A rider's folding step hinges on two short pins, one on each side, and the machine's maker needs 200 of them a year. From the outer face of the fixed bracket going inward, each pin passes 6 mm of bracket, 4.5 mm of squeezed rubber washer and 6 mm of step side plate, all with holes of 30.3 mm or more. Inside the step there is free space for another 30 mm. On the bracket's outer face lies a 6 mm retainer plate with a 20.2 mm square hole; a separate screw keeps that plate from turning. With a rider on the step's outer end, each pin carries about 7 kN across its axis. The pin must neither turn nor work out, and must come out with a spanner after years in the wet.

The pin must turn with the retainer plate, which means not at all, so its outer end is milled to a 20 mm square, 5.5 mm high. That is 0.5 mm less than the plate's thickness: an M10 screw and a large washer, 30 mm across, in the pin's end then pull the plate tight against the round shoulder. An ordinary M10 washer is 20 mm across and would drop into the plate's square hole. The thread is 20 mm deep.

The round part is 35 mm long. It needs 16.5 mm to get through the bracket and the step's side, and the other 18.5 mm keep the side plate from slipping off if it is knocked sideways.

Strength does not decide the diameter. The tapped hole leaves 626 mm² where the plates shear the pin, so 7 kN makes only 11 MPa. The plates' middles are 10.5 mm apart, which bends the pin with at most 74 Nm, or 28 MPa. The 30 mm holes decide it, and they keep the mean pressure on the 6 mm plates at 39 MPa. I turn the pin from hardened shaft steel, grind it to 29.95 and have it zinc plated, so that it still comes out after years of rain. Its inner end is chamfered 1 mm.

CAD program (CadQuery, mm):

```python
"""Step pin."""

import cadquery as cq

PIN_D = 30
PIN_TAP = 20
PIN_CHAMFER = 1
PIN_GROUND = PIN_D - 0.05  # f7 once it is plated
SQUARE = 20
SQUARE_H = 5.5


def blind_hole(d, depth, z, way):
    """Half section of a tapped hole that starts at z and runs along way, with its drill point."""
    pitch = {8: 1.25, 10: 1.5, 12: 1.75}[d]
    core, end = (d - pitch) / 2, depth + 3 * pitch
    return [(d / 2, z), (d / 2, z + way * depth), (core, z + way * depth), (core, z + way * end), (0, z + way * (end + 0.6 * core))]


length = 35

r, c = PIN_GROUND / 2, PIN_CHAMFER
pin = (
    cq.Workplane("XZ")
    .polyline([*blind_hole(10, PIN_TAP, SQUARE_H, -1), (0, -length), (r - c, -length), (r, c - length), (r, SQUARE_H - c), (r - c, SQUARE_H)])
    .close()
    .revolve(360, (0, 0), (0, 1))
)
around_square = cq.Workplane("XY").circle(PIN_D).rect(SQUARE, SQUARE).extrude(SQUARE_H)

result = pin.cut(around_square)
```
